Please design the robot-side half of a quick-change joint for a small gripper. It stays on the arm. Take the joint's seam as z = 0, with the plate above it.

- Above: robot flange with four M6 threads on a 50 mm circle at 45°, a 31.5 mm H7 pilot bore, and a hole for a 6 mm pin at x = -25.
- Below: a 63 mm tool plate with a central recess 32 mm wide and 5 mm deep. A 3.4 mm hole at x = 12 takes a 3 mm pin that prevents wrong fitting.
- At ±y: two clamp blocks, 17.92 mm wide. Their 45° flanks bear from 23.5 mm off the axis at z = 5, running inward and up. An M5 screw on the seam plane draws each one in, its tip 7.9 mm from the axis.

The joint carries 24 N and 2.5 N m. Nothing may stand below the seam outside the recess. Thickness up to 10 mm; 1,500 a year.

Nearly everything here is round and concentric, so I turn the plate from 6061, then mill the notches and anodise it. The upper pilot is 31.48 mm. The lower spigot is 31.96 mm and 4.7 mm high, so the flat faces meet before it bottoms in the 5 mm recess.

The plate is 8 mm thick. Low-head M6 bolts sit 4.4 mm deep from below, which leaves 3.6 mm under their heads and keeps the seam clear.

The clamp screws lie exactly on the seam. I put their threads in the spigot, where there is metal both above and below, and that gives about 7.5 mm of engagement. Further out each hole is only half a groove in the underside, so it is drilled before that face is turned.

The notches are 18 mm wide, 0.08 mm more than the blocks, so the blocks also set the angle. A 7.5 mm slot lies opposite the flange pin.

CAD program (CadQuery, mm):

```python
"""Main plate."""

from math import radians, tan
import cadquery as cq

DRILL_POINT = 140
EDGE = 0.3
LEAD_IN = 0.5
PILOT_PLAY = 0.04
PLATE_H = 8
BASE_D = 63
BASE_R = BASE_D / 2
FLANGE_PCD = 50
FLANGE_PIN_D = 6
PILOT_D, PILOT_H = 31.48, 3.5  # 31.5 h7
FLANGE_SLOT_L, CENTRE_HOLE_D = 7.5, 15
FLANGE_SEAT = 4.4  # for the four DIN 7984 M6x12 that go in when the plate is fitted to a robot
RECESS_D = 32
SPIGOT_D, SPIGOT_H = RECESS_D - PILOT_PLAY, 4.7
KEY_X = 12
NOTCH_W, NOTCH_Y, RAMP_FOOT = 18, 23.5, 5  # the 45 degree ramps start RAMP_FOOT from the seam
RAMP_END_Y = NOTCH_Y - (PLATE_H - RAMP_FOOT)
BOLT_WAY_D = 5.5
DOWEL_D, DOWEL_L, DOWEL_PROUD = 3, 8, 3
PRESS = 0.03


def point_of(d):
    return d / 2 / tan(radians(DRILL_POINT / 2))


def disc_rim(height):
    return [(BASE_R - EDGE, 0), (BASE_R, EDGE), (BASE_R, height - EDGE), (BASE_R - EDGE, height)]


MAIN_PLATE_TURNED = [(CENTRE_HOLE_D / 2, -SPIGOT_H), (SPIGOT_D / 2 - LEAD_IN, -SPIGOT_H), (SPIGOT_D / 2, LEAD_IN - SPIGOT_H), (SPIGOT_D / 2, 0), *disc_rim(PLATE_H),
                     (PILOT_D / 2, PLATE_H), (PILOT_D / 2, PLATE_H + PILOT_H - LEAD_IN), (PILOT_D / 2 - LEAD_IN, PLATE_H + PILOT_H), (CENTRE_HOLE_D / 2, PLATE_H + PILOT_H)]

plate = cq.Workplane("XZ").polyline(MAIN_PLATE_TURNED).close().revolve(360, (0, 0), (0, 1))

# clamp notches
notch = (
    cq.Workplane("YZ")
    .polyline([(BASE_R + 1, 0), (NOTCH_Y, 0), (NOTCH_Y, RAMP_FOOT), (RAMP_END_Y, PLATE_H), (BASE_R + 1, PLATE_H)])
    .close()
    .extrude(NOTCH_W / 2, both=True)
)
plate = plate.cut(notch).cut(notch.mirror("XZ"))

# flange slot
slot = cq.Workplane("XY").center(FLANGE_PCD / 2, 0).slot2D(FLANGE_SLOT_L, FLANGE_PIN_D).extrude(PLATE_H)
plate = plate.cut(slot)

# flange bolts
plate = (
    plate.copyWorkplane(cq.Workplane("YX"))
    .polarArray(FLANGE_PCD / 2, 45, 360, 4)
    .cboreHole(6.6, 11, FLANGE_SEAT, depth=PLATE_H)
)

# flange pin
pin_d = FLANGE_PIN_D - PRESS
plate = (
    plate.copyWorkplane(cq.Workplane("XY", origin=(-FLANGE_PCD / 2, 0, PLATE_H)))
    .cskHole(pin_d, pin_d + 2 * EDGE, 90, depth=PLATE_H)
)

# key: reamed for the dowel, with the drilled hole beyond
key_r, key_l = (DOWEL_D - PRESS) / 2, DOWEL_L - DOWEL_PROUD
key_drill_d, key_drill_l = 2.8, key_l + 0.8
key = (
    cq.Workplane("XZ", origin=(KEY_X, 0, -SPIGOT_H))
    .polyline([
        (0, 0), (key_r + EDGE, 0), (key_r, EDGE), (key_r, key_l),
        (key_drill_d / 2, key_l), (key_drill_d / 2, key_drill_l), (0, key_drill_l + point_of(key_drill_d)),
    ])
    .close()
    .revolve(360, (0, 0), (0, 1))
)
plate = plate.cut(key)

# bolt ways
way_end = RECESS_D / 2 - LEAD_IN
bolt_way = (
    cq.Workplane("XY")
    .polyline([(0, NOTCH_Y + 1), (BOLT_WAY_D / 2, NOTCH_Y + 1), (BOLT_WAY_D / 2, way_end), (0, way_end - point_of(BOLT_WAY_D))])
    .close()
    .revolve(360, (0, 0), (0, 1))
)
plate = plate.cut(bolt_way).cut(bolt_way.mirror("XZ"))

# clamp threads
clamp_thread = cq.Workplane("XZ", origin=(0, RECESS_D / 2, 0)).circle(5 / 2).extrude(9.5)
plate = plate.cut(clamp_thread).cut(clamp_thread.mirror("XZ"))

result = plate
```
